Two AA cells lie side by side in a toy's battery tray, pointing opposite ways, and at one end they must be joined in series. The cells' axes are 14.8 mm apart; the datum is the point midway between them on the tray's end wall. One cell touches with its plus nub, and the other through a coil spring 4.6 mm across that is soldered on. Lips on the wall hold an edge 11 mm to each side, in grooves 0.28 mm deep. Overhead, the tray's roof starts 6.7 mm above the datum and is 1.1 mm thick there, with a slot 3.94 mm wide and a recess 6 mm wide above it. The contact carries up to 1.25 A and must stay put when cells are changed or the toy is dropped. 200,000 a year, in a damp playroom at worst.

The part is a flat plate with one tag, so it is stamped from 0.3 mm brass strip, which conducts and solders well. Nickel plating keeps the touching faces clean in damp air.

The plate is 22 mm wide and wedges in the grooves by a few hundredths. It reaches from 4 mm below the cells' axes to the roof, so it covers the plus nub and the spring's end coil. At 1.25 A the current density in a section of 0.3 × 10 mm is only 0.4 A/mm².

Friction alone would not hold it when a cell is pulled out, so a 4 mm tag passes up through the slot. A wedge punch then notches its end and spreads it to 5 mm over the recess's floor. The shoulders below and the ears above clamp the roof between them. The outline's other corners are rounded to 0.3 mm for the die, and the plate has a 1.2 mm hole on its centre line.

CAD program (FreeCAD, mm):

```python
"""Bridge contact. A wedge punch spreads the tag's end over the roof."""

import FreeCAD as App
import Part
from FreeCAD import Vector

CELL_Y = 7.4
CELL_Z = 66
CONTACT_T = 0.3
TAG_W = 4
BAY_TOP = 73.5
BRIDGE_HALF = CELL_Y + 3.6
BRIDGE_SEAT, STAKE_Z, STAKE_H, STAKE_EAR = BAY_TOP - 0.8, BAY_TOP + 0.3, 0.8, 0.5  # the bridge's tag is staked in a recess of the roof
CONTACT_H = 8
CONTACT_CORNER = 0.3
TAG_HOLE = 1.2
BRIDGE_HOLE = (0, 3)


def contact_outline(half, shoulder, tag):
    """A plate about the cells' axis, with a tag that wedges in the tray's roof; tag is the right half of the tag's end."""
    right = [(half, -CONTACT_H / 2), (half, shoulder - CELL_Z), (TAG_W / 2, shoulder - CELL_Z), *tag]
    return [*right, *((-a, b) for a, b in right[::-1] if a)]


BRIDGE_TOP = STAKE_Z + STAKE_H - CELL_Z
BRIDGE_STAKED = contact_outline(BRIDGE_HALF, BRIDGE_SEAT,
    [(TAG_W / 2, BRIDGE_TOP - STAKE_H), (TAG_W / 2 + STAKE_EAR, BRIDGE_TOP - STAKE_H + 0.1), (TAG_W / 2 + STAKE_EAR, BRIDGE_TOP), (1.2, BRIDGE_TOP),
        (0, BRIDGE_TOP - 0.6)])
outline = BRIDGE_STAKED
hole = BRIDGE_HOLE
sharp_above = STAKE_Z - CELL_Z - 0.1

points = [Vector(x, y, 0) for x, y in outline]
blank = Part.Face(Part.makePolygon(points + points[:1]))
plate = blank.extrude(Vector(0, 0, CONTACT_T))
corners = [e for e in plate.Edges
    if abs(e.CenterOfMass.z - CONTACT_T / 2) < 1e-6 and e.CenterOfMass.y < sharp_above]
plate = plate.makeFillet(CONTACT_CORNER, corners)
plate = plate.cut(Part.makeCylinder(TAG_HOLE / 2, CONTACT_T + 2, Vector(*hole, -1)))

result = plate
Part.show(result)
```
